- Stops a robot's shin 2° past straight. Datum: knee axis; angles count from straight ahead, downward positive.
- Sits on the knee drive's face: flat and flush from radius 35 to 60 mm, but for a notch at each screw hole, on a flange 9 mm thick and 61 mm in radius.
- The flange offers clearance holes for M4 on radius 56.5 at ±15°, each in a notch 9 mm wide and 4.5 mm deep that runs from radius 52 out to the rim, with threads 8.5 mm deep in the thigh behind, and 5 mm pin holes on radius 54.5 at ±30°.
- Carries one buffer, 20 × 16 × 10 mm. The shin meets it 53 mm from the axis; its root must lie on the radius at +37°.
- The shin's plate, 16 mm thick, turns beside it and sweeps out to 40.3 mm from the axis, its outer face 17.5 mm above the flange; don't stand more than 20 mm high.
- Load: the drive's full 230 N m run into the stop.
- Annual quantity 120; indoor use.

At 53 mm from the axis, 230 N m becomes 4.3 kN. The piece is a sector of a ring, because its end is then a radial face, square to the shin's push. It spans 37° to each side, which puts the lower end where the buffer's root must lie.

Radii of 43 and 63 mm make that end 20 mm wide, the buffer's length, centred on 53 mm. A thickness of 17.5 mm covers the buffer's 16 and ends level with the shin's plate.

Screws shouldn't carry the blow. Two hardened 5 mm pins, 54.5 mm apart, take it into the flange. Half the force plus the twist comes to at most 3.4 kN on one pin. Sunk 9.5 mm into the block, it presses with 3,400 / (5 × 9.5) = 72 MPa, which suits 7075. Two M4 × 30 screws, with heads sunk 4 mm, go on through the flange into the thigh. They hold the block down, for the push also tips it: the buffer's middle lies 9.5 mm above the flange and the pins bear about 4.3 mm down in it, which makes 4.3 kN × 13.8 mm = 59 N m. Along the push, the flat face ends 8.3 mm beyond the middle of the two screws, so each must hold 59 / (2 × 8.3) = 3.6 kN. They must be of class 12.9 and tightened to 4 N m, which gives about 5 kN each. The sector and its holes are milled.

CAD program (build123d, mm):

```python
"""Knee stop."""

import math
from functools import cache
from typing import NamedTuple
from build123d import *

PRESS = 0.02
SLIP = 0.05
DOWEL_ROOM = 1
PITCH = {2: 0.4, 2.5: 0.45, 3: 0.5, 4: 0.7, 5: 0.8, 6: 1, 8: 1.25}
CLEARANCE = {2: 2.4, 2.5: 2.9, 3: 3.4, 4: 4.5, 5: 5.5, 6: 6.6, 8: 9}
COUNTERBORE = {2.5: 5, 3: 6.2, 4: 8, 5: 9.5}
COUNTERSINK = 2.24  # times the thread
CAP = "ISO4762"
SUNK = "ISO10642"


class Pin(NamedTuple):
    """A hardened dowel pin, ISO 8734. Its places lie on the face that it is pressed into, with z pointing out."""

    name: str
    d: float
    length: float
    sunk: float

    def seat(self, places, through=0):
        drill(places, (self.d - PRESS, 0), (self.d - PRESS, -(through or self.sunk + DOWEL_ROOM)))

    def clear(self, places, through=0):
        drill(places, (self.d + SLIP, through or self.length - self.sunk + DOWEL_ROOM), (self.d + SLIP, 0))


KNEE_DOWEL = Pin("Knee dowel", 5, 18, 9.5)
FLANGE_T = 9
FLANGE_PCD = 113
FLANGE_SCREWS = 12
STOP_R, STOP_ANGLE = 54.5, 60  # the dowels' radius, and the angle between the two
KNEE_STOP_R, KNEE_STOP_HALF, KNEE_STOP_T = (43, 63), 37, 17.5  # the block on the drive's flange; its sector in degrees
ADD, CUT, KEEP = Mode.ADD, Mode.SUBTRACT, Mode.INTERSECT
X, Y, Z = Vector(1, 0, 0), Vector(0, 1, 0), Vector(0, 0, 1)


def sin(degrees):
    return math.sin(math.radians(degrees))


def cos(degrees):
    return math.cos(math.radians(degrees))


def swung(u, v, angle):
    """A corner of a sketch, turned about its origin."""
    return u * cos(angle) - v * sin(angle), u * sin(angle) + v * cos(angle)


def frame(origin, z=Z, x=None):
    z = Vector(z).normalized()
    return Location(Plane(origin, x_dir=x or (X if abs(z.X) < 1e-6 else Z if abs(z.Z) < 1e-6 else Y.cross(z)), z_dir=z))


def outline(corners):
    """A face through corners (u, v), (u, v, radius) or (u, v, -chamfer)."""
    points, ends, edges = [Vector(*c[:2]) for c in corners], [], []
    for k, corner in enumerate(corners):
        p, size = points[k], corner[2] if len(corner) > 2 else 0
        a, b = (points[k - 1] - p).normalized(), (points[(k + 1) % len(points)] - p).normalized()
        half = a.get_angle(b) / 2
        back = size * cos(half) / sin(half) if size > 0 else -size
        ends.append((p + a * back, p + (a + b).normalized() * size * (1 / sin(half) - 1) if size > 0 else None, p + b * back))
    for k, (start, middle, end) in enumerate(ends):
        if (start - ends[k - 1][2]).length > 1e-6:
            edges.append(Edge.make_line(ends[k - 1][2], start))
        if (end - start).length > 1e-6:
            edges.append(Edge.make_line(start, end) if middle is None else Edge.make_three_point_arc(start, middle, end))
    return Face(Wire(edges))


def shape(*corners, radius=0, mode=ADD):
    add(outline([(*c, radius) if len(c) == 2 else c for c in corners]), mode=mode)


def spun(*profile):
    """A profile of (diameter, z) corners, turned about z."""
    return Solid.revolve(Plane.XZ * outline([(c[0] / 2, *c[1:]) for c in profile]), 360, Axis.Z)


def turned(*profile, mode=ADD):
    add(spun(*profile), mode=mode)


def drill(places, *steps):
    """Holes whose wall runs through the given (diameter, z), from the top down."""
    with Locations(*places):
        turned((0, steps[0][1]), *steps, (0, steps[-1][1]), mode=CUT)


class Screws(NamedTuple):
    """Screws of one size. Each place is the face under the head, or the top of a sunk head, with z pointing out; the thread starts grip below it."""

    kind: str
    size: float
    length: float
    grip: float
    places: list

    def at(self, *places):
        return self._replace(places=[a * b for a in places for b in self.places])

    def clear(self, sink=0):
        d, sunk = CLEARANCE[self.size], COUNTERSINK * self.size
        if self.kind == SUNK:
            drill(self.places, (sunk + 2 * (sink + 0.2), sink + 0.2), (d, (d - sunk) / 2), (d, -self.grip - 0.2))
        elif sink:
            drill(self.places, (COUNTERBORE[self.size], sink), (COUNTERBORE[self.size], 0), (d, 0), (d, -self.grip - 0.2))
        else:
            drill(self.places, (d, 0), (d, -self.grip - 0.2))

    def tap(self, through=0):
        pitch = PITCH[self.size]
        if through:
            drill(self.places, (self.size, -self.grip), (self.size, -self.grip - through))
        else:
            end = -self.length - 1.5 * pitch
            drill(self.places, (self.size, -self.grip), (self.size, end), (self.size - pitch, end), (self.size - pitch, end - 1.6 * pitch))

    def threads(self, depth=None):
        """The tapped holes of a bought part."""
        end = self.grip + depth if depth else self.length + 1.5 * PITCH[self.size]
        return [{"male": False, "d": self.size, "pitch": PITCH[self.size], "from": point(p, -self.grip), "to": point(p, -end)} for p in self.places]


def numbers(vector):
    return [round(v, 4) + 0.0 for v in vector]


def point(place, z=0):
    return numbers((place * Pos(0, 0, z)).position)


KNEE_STOP_SCREWS = Screws(CAP, 4, 30, KNEE_STOP_T - 4 + FLANGE_T, [Rot(0, 0, s * 180 / FLANGE_SCREWS) * Pos(FLANGE_PCD / 2, 0, KNEE_STOP_T - 4) for s in (1, -1)])
KNEE_DOWELS = [Rot(0, 0, s * STOP_ANGLE / 2) * frame((STOP_R, 0, 0), -Z) for s in (1, -1)]


@cache
def make_knee_stop():
    """It lies on the drive's flange, on two dowels and two of the flange's screws. Its lower end carries the pad that the straight shin meets."""
    inner, outer = KNEE_STOP_R
    with BuildPart() as stop:
        with BuildSketch():
            Circle(outer)
            Circle(inner, mode=CUT)
            shape((0, 0), *(swung(2 * outer, 0, s * KNEE_STOP_HALF) for s in (-1, 1)), mode=KEEP)
        extrude(amount=KNEE_STOP_T)
        KNEE_STOP_SCREWS.clear(4)
        KNEE_DOWEL.seat(KNEE_DOWELS)
    return stop.part


result = make_knee_stop()
```
